The back of a chest's linen drawer joins two sides, 15 mm thick and 173 mm high, whose ends will be cut to suit the joint chosen here, and it closes a drawer that runs between guides 1,000 mm apart under kickers 175 mm above the runners. Measured from its lower edge, a 9 mm plywood bottom (up to 9.5 mm thick as delivered) has its underside at 17 mm and reaches 5.5 mm past the back's inner face, and the sides are grooved 6 mm deep on their inner faces for the same sheet. The back bears up to half of 100 N of linen, and 100 N at either lower rear corner when the drawer is pushed home; the router leaves round inside corners, and 60 are needed a year.

The corners take every push and pull on the drawer, so they should lock as well as glue. Half-blind dovetails do that, and leave the rear face whole where the drawer meets its stops.

The board is pine, 998 x 173 x 20 mm, which leaves 1 mm each side and 2 mm above. Each end has four sockets at 43 mm pitch, 12.2 mm deep, with walls sloping at 8 degrees. A dovetail cutter enters them from the board's end and leaves 7.8 mm of wood behind.

Round cutters leave 6 mm corners in the sockets. The sockets therefore run 15 mm in from the end, while the sides' tails need only 9 mm, the thickness left behind their groove. The tails stay clear of the rounds.

The bottom's groove is 9.6 mm wide and 6 mm deep. It runs straight out through the lowest sockets, where the tails hide its ends.

CAD program (OpenSCAD, mm):

```openscad
// Drawer back.

$fn = 96;

X_OUT = 560;
WALL = 20;
FIT = 0.2;
SILL = 126;
HEAD = 301;
PLY_FIT = 0.6;
PILASTER_W = 60;
X_FIELD = X_OUT - PILASTER_W;
DRAWER_W = 2 * (X_FIELD - 1);
DRAWER_H = HEAD - SILL - 2;
SIDE_T = 15;
BOTTOM_T = 9;
BOTTOM_Z = 17;
BOTTOM_GROOVE = 6;
TAILS = 4;
TAIL_PITCH = 43;
TAIL_W = 26;
TAIL_L = 12;
TAIL_ANGLE = 8;
SOCKET_R = 6;
TAIL_Y = [for (k = [0 : TAILS - 1]) DRAWER_H / 2 + (k - (TAILS - 1) / 2) * TAIL_PITCH];

eps = 0.01;

module board() {
    translate([-DRAWER_W / 2, 0, 0])
        cube([DRAWER_W, DRAWER_H, WALL]);
}

// Dovetail socket, narrowing towards the open face
module socket() {
    h = TAIL_L + FIT + eps;
    translate([0, 0, WALL - TAIL_L - FIT])
        hull()
            for (x = [-1, 1], y = [-1, 1])
                translate([x * (SIDE_T - SOCKET_R), y * ((TAIL_W + FIT) / 2 - SOCKET_R), 0])
                    cylinder(h = h, r1 = SOCKET_R, r2 = SOCKET_R - h * tan(TAIL_ANGLE));
}

module sockets() {
    for (side = [-1, 1], y = TAIL_Y)
        translate([side * DRAWER_W / 2, y, 0])
            socket();
}

module groove() {
    translate([-DRAWER_W / 2 - eps, BOTTOM_Z, WALL - BOTTOM_GROOVE])
        cube([DRAWER_W + 2 * eps, BOTTOM_T + PLY_FIT, BOTTOM_GROOVE + eps]);
}

difference() {
    board();
    sockets();
    groove();
}
```
